A brace steadies the free top corner of a shower's fixed glass side. This piece joins the brace to the glass and to the frame. Heights count from the frame's top, sideways distances from the pane's middle.

1. The pane is 6 mm thick and ends 2 mm below the frame's top. It is gripped through two pads, each 24 x 14 mm and 2 mm thick, or 1.75 mm when squeezed, with a 2 mm pressure plate on the shower side.
2. A steel arm, 3 mm thick, lies on the frame's top over the pane, from 4.4 mm outside to 7.4 mm inside. It has two countersunk holes for M4 screws from below, 14 mm apart and 1.5 mm inside.
3. The brace is a 15 mm square bar with a tapped M4 hole 8 mm from its end, 5 mm inside. It leaves at 11 degrees to the pane, toward the shower.
4. The bar pulls or pushes with 250 N, nearly along the pane.
5. Wet and visible; 20,000 a year.

The pull runs along the glass, where rubber pads would slowly creep. So the steel arm takes it, through two M4 screws into tapped holes, and the pads only hold the pane sideways.

All the slots run one way, so the piece is a 28 mm slice of a 6061 aluminium extrusion, anodised. Below is a saddle with a 12.75 mm slot. Pane, plate and unsqueezed pads need 12 mm, which leaves 0.75 mm to slip them in. The inner leg is 6 mm thick and tapped for two M4 grub screws that press on the plate.

A 5 mm bridge over the arm carries the threads. Above it a fork 15.3 mm high, open toward the shower, lets the bar find its angle. A countersunk screw through the 3.5 mm upper lug draws the bar tight against it.

The fork's back wall is 4.75 mm thick. The 50 N across the pane, 17 mm up, bends it to 50 x 17 x 6 / (28 x 4.75²) = 8 MPa. The 250 N along the pane does more. It acts 12.1 mm to the side of the wall's middle, so it twists the wall to a shear of 250 x 12.1 x 3.3 / (28 x 4.75²) = 16 MPa, and it bends it edgewise to 250 x 17 x 6 / (4.75 x 28²) = 7 MPa. Together that is at most √(15² + 3 x 16²) = 32 MPa, far below the 240 MPa at which 6061-T6 yields.

The model, in OpenSCAD:

```openscad
// Glass clamp. Y is up from the frame's top, X points out of the shower from the pane's middle, and Z runs along the pane.

$fn = 96;

SETBACK = 10;
GLASS = 6;
WALL = 1.4;
PLAY = 0.3;
EDGE_R = 0.5;
GROOVE_W = 9;
FIXED_X = SETBACK + WALL + GLASS / 2;
POST_CAP_T = 3;
BAR = 15;
BAR_Z = 8;
LUG_T = 3.5;
FORK_GAP = BAR + PLAY;
FORK_TOP = BAR_Z + FORK_GAP + LUG_T;
FORK_SCREW = 4;
FORK_CLEAR = 4.5;
FORK_HEAD = 9;
CLAMP_L = 28;
CLAMP_DROP = 20;
CLAMP_OUT = 9.5;  // from the middle of the pane
CLAMP_IN = 14;    // from the middle of the pane
CLAMP_LEG = 6;    // the tapped leg
CLAMP_PIN = 5;    // the bar's screw
PAD_DROP = 11;
PAD_T = 1.75;
GRUB_D = 4;
GRUB_Y = [8, 20];
ARM_W = GROOVE_W + 2 * WALL;
TIE_Y = [7, 21];
TIE_X = SETBACK + ARM_W / 2;
eps = 0.01;

// A saddle that sits on the steel arm and grips the pane, under a fork that opens toward the shower.
module clamp_section() {
    leg = CLAMP_LEG - CLAMP_IN;
    pad = GLASS / 2 + PAD_T;
    polygon([
        [-CLAMP_IN, -CLAMP_DROP],
        [leg, -CLAMP_DROP],
        [leg, POST_CAP_T],
        [pad, POST_CAP_T],
        [pad, -CLAMP_DROP],
        [CLAMP_OUT, -CLAMP_DROP],
        [CLAMP_OUT, FORK_TOP],
        [-CLAMP_IN, FORK_TOP],
        [-CLAMP_IN, BAR_Z + FORK_GAP],
        [pad, BAR_Z + FORK_GAP],
        [pad, BAR_Z],
        [-CLAMP_IN, BAR_Z],
    ]);
}

// Rounds the outer and the inner corners alike.
module round_corners(r) {
    offset(r = r) offset(r = -2 * r) offset(delta = r) children();
}

// A 90 degree countersunk hole that goes down from z = 0.
module csk_hole(d, head, depth) {
    translate([0, 0, -depth - eps])
        cylinder(d = d, h = depth + 2 * eps);
    translate([0, 0, -head / 2])
        cylinder(r1 = 0, r2 = head / 2 + eps, h = head / 2 + eps);
}

module clamp() {
    difference() {
        linear_extrude(CLAMP_L)
            round_corners(EDGE_R)
                clamp_section();
        translate([-CLAMP_PIN, FORK_TOP, CLAMP_L / 2])
            rotate([-90, 0, 0])
                csk_hole(FORK_CLEAR, FORK_HEAD, LUG_T);
    }
}

module grubs() {
    for (z = GRUB_Y)
        translate([-CLAMP_IN - eps, -PAD_DROP, z])
            rotate([0, 90, 0])
                cylinder(d = GRUB_D, h = CLAMP_IN + eps);
}

module ties() {
    for (z = TIE_Y)
        translate([FIXED_X - TIE_X, 0, z])
            rotate([-90, 0, 0])
                cylinder(d = FORK_SCREW, h = BAR_Z + eps);
}

difference() {
    clamp();
    grubs();
    ties();
}
```
